A coloured cover for the front of a children's robot. It hides the shell behind it, lets a speaker and a distance sensor through, and can be prised off for service. Dimensions in mm from the floor and the body's vertical axis, front +y.

- Sits in a recess 1.8 deep in a 140 cylinder, which becomes a half ball above z 135.5. The recess runs from z 51.6 to 171.9 and leaves each flank free under an arch, 83 wide at z 60, that peaks at z 130.6 on y 0. Above the arch it runs on round the back, whose own cover ends at y -0.2.
- Four catches in the shell: openings 2.6 x 8.6, outer edge at x ±36.3, rear face at y 44, z 92 and 150. They are 2.6 thick; in front of that the openings widen outward to x ±37.3.
- Sensor nose 29.5 x 8.4 at x 0, z 82.
- 40 mm speaker at x 0, z 114.
- Clear 36.3 radius balls at (±50.5, 41.5, 32), moving 26 radius balls at (±85, 0, 158) and their 18.5 shafts.
- Indoor use, handled by children, colour without paint.
- 20,000 a year.

The colour has to come from the material, so this is one ABS moulding in its final colour. It is 2.05 mm thick: it fills the 1.8 mm recess and stands 0.3 mm proud of the shell, with 0.05 mm free behind. The edge keeps 0.4 mm from the recess and, at y 0, from the back's cover.

Four hooks, 8 mm wide and 2 mm thick, reach back to the catches. Each has a 0.8 mm barb that overlaps its catch by 0.7 mm. The relief behind the barb leaves 1.2 mm of the hook's thickness, and this neck is strained most as the panel snaps in: some 1.5% in the upper hooks, which ABS bears. A sharp corner at the relief's end toward the panel, on the stretched side, would about double that, past ABS's yield at some 2.5%. So this corner has a radius of 0.6 mm, half the neck's thickness, which adds only about a quarter, to some 1.9%, and stays 0.8 mm clear of the catch. The barb's back slopes at 45 degrees, so prising releases it.

The sensor's window leaves 0.25 mm round the nose. For the speaker I use 19 holes of 2.4 mm, one in the middle and two rings round it, too small for a child's finger.

The model, in build123d:

```python
"""Chest panel."""

import math
from functools import cache
from build123d import *

DRAFT = 0.6  # degrees, on the hooks and the top edge
SLOPE = math.tan(math.radians(DRAFT))
HOOK_T, BARB, NOTCH, HOOK_NOSE = 2.0, 0.8, 4.0, 3.3  # snap hooks
NOTCH_R = 0.6  # at the relief's end toward the panel, where the hook is stretched most
X, Y, Z = Vector(1, 0, 0), Vector(0, 1, 0), Vector(0, 0, 1)
SIDES = (1, -1)
TORSO_R, DOME_Z = 70, 135.5
FLOOR_R, FLOOR_Z, CREASE_Z = 53, 13, 43.5
SEAM = 0.4
PANEL_PROUD, RECESS = 0.3, 1.8
PANEL_TOP, PANEL_LOW = 171.5, 52
ARCH = [(42, 60), (40.3, 74), (37.5, 88), (33.7, 101), (28.4, 112.5), (22.5, 121), (13, 128), (0, 131)]  # y, z
PANEL_HOOKS, PANEL_CATCH, PANEL_HOOK_W = [(37, 92), (37, 150)], 44, 8  # x, z; y
SPEAKER_AT = Vector(0, 59.5, 114)
RANGER_AT = Vector(0, 56.5, 82)
RANGER_NOSE = (29.5, 8.4)
POD_R = 36.3
POD_Z = 32
POD_X, POD_Y, REAR_POD_Y = 50.5, 41.5, -60
POD_CENTRES = [Vector(POD_X, POD_Y, POD_Z), Vector(-POD_X, POD_Y, POD_Z), Vector(0, REAR_POD_Y, POD_Z)]
SHOULDER_X = 85
SHOULDER_Z = 158
BALL_R = 26
HUB_D = 18.5


def box(x0, x1, y0, y1, z0, z1):
    x0, x1, y0, y1, z0, z1 = *sorted((x0, x1)), *sorted((y0, y1)), *sorted((z0, z1))
    return Solid.make_box(x1 - x0, y1 - y0, z1 - z0, Plane((x0, y0, z0)))


def pad(x0, x1, y0, y1, z0, z1, tip, draft=DRAFT):
    """A drafted rib or pocket: it has these sizes at the end that tip points to, and grows toward the other."""
    size, tip = Vector(abs(x1 - x0), abs(y1 - y0), abs(z1 - z0)), Vector(tip)
    across = X if abs(tip.X) < 0.5 else Y
    third = across.cross(-tip)
    w, length, h = (abs(size.dot(way)) for way in (across, tip, third))
    corner = Vector(x0 + x1, y0 + y1, z0 + z1) / 2 + tip * length / 2 - across * w / 2 - third * h / 2
    g = math.tan(math.radians(draft)) * length
    return Solid.make_wedge(w, length, h, -g, -g, w + g, h + g, Plane(corner, across, third))


def rod(d, length, at, way):
    return Solid.make_cylinder(d / 2, length, Plane(at, z_dir=way))


@cache
def unit_ball(r):
    return Solid.make_sphere(r)


def ball(r, at=(0, 0, 0), pole=Z, seam=X):
    return unit_ball(r).moved(Plane(at, seam, pole).location)


def slab(points, way):
    return Solid.extrude(Face(Wire.make_polygon(points)), Vector(way))


def rounded(w, h, r, length, at, way, x_dir=X, taper=0):
    face = Face.make_rect(w, h, Plane(at, x_dir, way))
    face = face.fillet_2d(r, face.vertices())
    return Solid.extrude_taper(face, way * length, taper) if taper else Solid.extrude(face, way * length)


def half_space(y, side):
    return box(-150, 150, y, side * 150, -150, 250)


def cut(*tools):
    add(list(tools), mode=Mode.SUBTRACT)


def hook_notch(width, reach):
    """The relief behind a barb, whose 45 degree back lets go when the cover is prised.
    A hook's origin is on its catch; +z runs to its root, and its barb faces +x."""
    corners = [(-BARB, 0), (0.1, -BARB - 0.1), (reach, -BARB - 0.1), (reach, NOTCH), (-BARB, NOTCH)]
    face = Face(Wire.make_polygon([(x, -width / 2 - 1, z) for x, z in corners]))
    face = face.fillet_2d(NOTCH_R, [face.vertices().sort_by_distance((-BARB, -width / 2 - 1, NOTCH))[0]])
    return Solid.extrude(face, Y * (width + 2))


def hook(length, width):
    lead_in = slab([(0.2, -width, -BARB), (-1.1, -width, -HOOK_NOSE - 0.1), (0.2, -width, -HOOK_NOSE - 0.1)], Y * 2 * width)
    return pad(-HOOK_T, 0, -width / 2, width / 2, -HOOK_NOSE, length, -Z) - lead_in


@cache
def torso(inset=0):
    """Cone, drum and dome, less inset all round."""
    r, lean = TORSO_R - inset, (TORSO_R - FLOOR_R) / (CREASE_Z - FLOOR_Z)
    side, low = inset * math.hypot(1, lean), FLOOR_Z - 1 - abs(inset)
    corners = [(0, 0, DOME_Z + r), (0, 0, low), (FLOOR_R - side + lean * (low - FLOOR_Z), 0, low), (r, 0, CREASE_Z + (side - inset) / lean), (r, 0, DOME_Z)]
    dome = Edge.make_three_point_arc(corners[-1], (r * math.sqrt(0.5), 0, DOME_Z + r * math.sqrt(0.5)), corners[0])
    return Solid.revolve(Face(Wire([*(Edge.make_line(a, b) for a, b in zip(corners, corners[1:])), dome])), 360, Axis.Z)


@cache
def panel_zone(grow=0):
    """What the panel covers of the torso's front."""
    arch = [Vector(-90, y - grow * y / ARCH[0][0], z - grow) for y, z in ARCH]
    far = TORSO_R + 2
    corners = [arch[-1], arch[-1] - Y * 3, (-90, -3, PANEL_TOP + grow), (-90, far, PANEL_TOP + grow + far * SLOPE), (-90, far, PANEL_LOW - grow), arch[0]]
    return Solid.extrude(Face(Wire([Edge.make_spline(arch), *(Edge.make_line(a, b) for a, b in zip(corners, corners[1:]))])), X * 180)


def pod_clearances(gap=0.3):
    return [ball(POD_R + gap, at, Z, Vector(at.X, at.Y, 0).normalized()) for at in POD_CENTRES]


def shoulder_clearances():
    return [ball(BALL_R + 0.7, (s * SHOULDER_X, 0, SHOULDER_Z), Z, X * s) for s in SIDES]


def panel_hook_places():
    return [Plane((s * x, PANEL_CATCH, z), X * s, Y).location for x, z in PANEL_HOOKS for s in SIDES]


def ranger_window(gap):
    return rounded(RANGER_NOSE[0] + gap, RANGER_NOSE[1] + gap, 0.8, 12, RANGER_AT + Y * 5, Y)


@cache
def panel():
    """The cover with its hooks, before it is cut for the lower balls, the sensor and the speaker."""
    with BuildPart() as cover:
        add((torso(-PANEL_PROUD) - torso(RECESS - 0.05)) & panel_zone())
        cut(half_space(SEAM / 2, -1), *shoulder_clearances(), rod(HUB_D + 1.5, 2 * TORSO_R, (-TORSO_R, 0, SHOULDER_Z), X))
        for place in panel_hook_places():
            add((hook(20, PANEL_HOOK_W) - hook_notch(PANEL_HOOK_W, 2)).moved(place) & torso(0.8))
    return cover.part


with BuildPart() as cover:
    add(panel())
    cut(*pod_clearances()[:2], ranger_window(0.5))
    # Speaker holes in two rings
    spots = [(0, 0), *((r, k * 360 / n) for r, n in ((6.5, 6), (13, 12)) for k in range(n))]
    cut(*(rod(2.4, 10, SPEAKER_AT + Y * 4 + Vector(r, 0, 0).rotate(Axis.Y, a), Y) for r, a in spots))

result = cover.part
```
